Between a door shaft and its driven gear sits a bought slip ring, which lets go at 3.5 N m when someone knocks the open door. I need the piece that this ring grips and that turns with the shaft.

Datum is the face of the crank arm on the shaft. Your part may reach from there to 10.4 mm, where on two of the four shafts a 12 mm thrust washer begins. The shaft is 8 mm with one flat, 3 mm from its axis, over that whole length. The ring fits a 12 mm round and is 8 mm long; the gear on it is 8 mm wide and must stand clear of the arm, at the washer's end. The part goes on from the shaft's end and must not work loose over ten years of doors opening. Quantity: 12,000 a year.

A short round with a flatted bore, 12,000 times a year, suits pressed and sintered steel: the flat comes out of the die, where a turned part would need broaching. Steam blackening protects it.

The length is the full 10.4 mm. The first 2.4 mm is a collar of 16 mm diameter that lies against the arm and keeps ring and gear off it. The remaining 8 mm is the 12 mm seat for the ring. The outside only grows towards one end, so the part leaves the die straight.

The bore is 8.05 mm with its flat at 3.02. That is a sliding fit with a thin gap for adhesive. The flat keys the hub, and the bond takes out the play: 3,500 / (π × 8 × 10.4 × 4) = 3.3 MPa at slip, modest for a retaining adhesive. The wall round the bore is about 2 mm.

The model, in FreeCAD:

```python
"""Gear hub. Stands on its collar, which lies against the arm."""

import FreeCAD as App
import Part
from FreeCAD import Vector

BUSH_FLANGE = 1
ARM_RISE = 13
SEAT_D = 8
SEAT_FLAT = 3
THRUST_WASHER = (12, 6.4, 1.6)  # ISO 7089 M6: each shaft stands on one, and has as much end play at its top
SHOULDER_RISE = BUSH_FLANGE + THRUST_WASHER[2]
FACE_W = 8
GEAR_L = ARM_RISE - SHOULDER_RISE
GEAR_HUB = 16
SLIP_BORE = 12
GLUE_GAP = 0.05


def flatted(d, flat, length):
    """A round with one flat, which faces +x at that distance from the axis."""
    bore = Part.makeCylinder(d / 2, length)
    return bore.cut(Part.makeBox(d, d, length, Vector(flat, -d / 2, 0)))


def hub_bore():
    return flatted(SEAT_D + GLUE_GAP, SEAT_FLAT + 0.02, GEAR_L)


hub = Part.makeCylinder(SLIP_BORE / 2, GEAR_L)
hub = hub.fuse(Part.makeCylinder(GEAR_HUB / 2, GEAR_L - FACE_W)).removeSplitter()
hub = hub.cut(hub_bore())

result = hub
Part.show(result)
```
